Job: close the open ends of a laundry rack's frame tubes, so that no sawn edge touches clothes or hands and no drips run in.

The tube is 20 × 12 mm outside with 4 mm corner radii and a 0.4 mm wall. It is welded from strip, so the bore (nominally 19.2 × 11.2 mm) varies a little and has a seam. It is painted before the cap goes in. From the tube's end as datum, a 5 mm pivot screw crosses the bore at 22 mm.

The cap goes in by a straight push and must stay in without glue for the life of the rack. When the rack is folded, a part of the frame above comes to rest on some of the caps, with no more than the rack's own weight of 24 N. Twenty are used on each rack, 2 million a year, so every gram and second counts.

At 2 million a year this has to be a plain two-plate moulding without slides. PP is cheap, tough and unharmed by water.

The bore varies, so a plain plug would be loose in one tube and jam in the next. The plug is therefore 0.1 mm clear all round, and six small ribs do the gripping, with 0.25 mm of interference across the tube. They crush to suit each bore. Their ends are ramped at 12°, so the cap starts easily.

The plug is 11 mm long, which keeps it well short of the screw at 22 mm. It is cored out to a 1.6 mm wall, and the top is 1.6 mm thick as well, which saves material and cooling time.

The visible part is 2.5 mm high and stands 0.3 mm proud of the tube all round to cover the sawn edge. A 0.8 mm chamfer takes off the corner.

The part in FreeCAD (millimetres):

```python
"""End cap."""

import math

import FreeCAD as App
import Part
from FreeCAD import Vector

TUBE_W, TUBE_T, TUBE_R = 20, 12, 4
TUBE_WALL = 0.4
DRAFT, EDGE = 0.5, 0.8
GRIP = 0.25
RIB_W, RIB_L, RAMP, RAMP_ANGLE, PLAY = 1.6, 9, 1.5, 12, 0.1  # the ribs that grip the bore
CAP_T, CAP_RIM = 2.5, 0.3  # the cap stands a little proud of the tube
PLUG_L, PLUG_WALL, RIB_Y = 11, 1.6, 4  # the cap's shank


def section(inset=0, z=0):
    """The outline of the frame tube, set in all round."""
    x, y = TUBE_T / 2 - TUBE_R, TUBE_W / 2 - TUBE_R
    centres = [(x, y), (-x, y), (-x, -y), (x, -y)]
    arcs = [
        Part.makeCircle(TUBE_R - inset, Vector(cx, cy, z), Vector(0, 0, 1), 90 * i, 90 * i + 90)
        for i, (cx, cy) in enumerate(centres)
    ]
    edges = []
    for arc, following in zip(arcs, arcs[1:] + arcs[:1]):
        start, end = arc.Vertexes[-1].Point, following.Vertexes[0].Point
        edges += [arc, Part.makeLine(start, end)]
    return Part.Wire(edges)


def drafted(inset, height, z=0):
    """A solid on the section at z that narrows by DRAFT over its height, up or down."""
    narrowing = abs(height) * math.tan(math.radians(DRAFT))
    return Part.makeLoft([section(inset, z), section(inset + narrowing, z + height)], True, True)


def square(width, z):
    h = width / 2
    return Part.makePolygon(
        [Vector(-h, -h, z), Vector(h, -h, z), Vector(h, h, z), Vector(-h, h, z), Vector(-h, -h, z)]
    )


def plug_shank():
    """The cap's shank, below z = 0: six ribs with ramped ends grip the tube's bore."""
    sink = TUBE_WALL + (RIB_W - GRIP) / 2
    x, y = TUBE_T / 2 - sink, TUBE_W / 2 - sink
    places = [(-x, -RIB_Y), (x, -RIB_Y), (-x, RIB_Y), (x, RIB_Y), (0, -y), (0, y)]
    rib = Part.makeBox(RIB_W, RIB_W, RIB_L - RAMP, Vector(-RIB_W / 2, -RIB_W / 2, RAMP - RIB_L))
    tip = RIB_W - 2 * RAMP * math.tan(math.radians(RAMP_ANGLE))
    ramp = Part.makeLoft([square(RIB_W, RAMP - RIB_L), square(tip, -RIB_L)], True, True)
    rib = rib.fuse(ramp)
    ribs = [rib.translated(Vector(px, py, 0)) for px, py in places]
    return drafted(TUBE_WALL + PLAY, -PLUG_L).multiFuse(ribs)


def plug_core(height):
    return drafted(TUBE_WALL + PLAY + PLUG_WALL, PLUG_L + height, -PLUG_L)


cap = drafted(-CAP_RIM, CAP_T)
rim = [e for e in cap.Edges if all(v.Z > CAP_T - 1e-4 for v in e.Vertexes)]
cap = cap.makeChamfer(EDGE, rim)
cap = cap.fuse(plug_shank()).cut(plug_core(CAP_T - PLUG_WALL)).removeSplitter()

result = cap
Part.show(result)
```
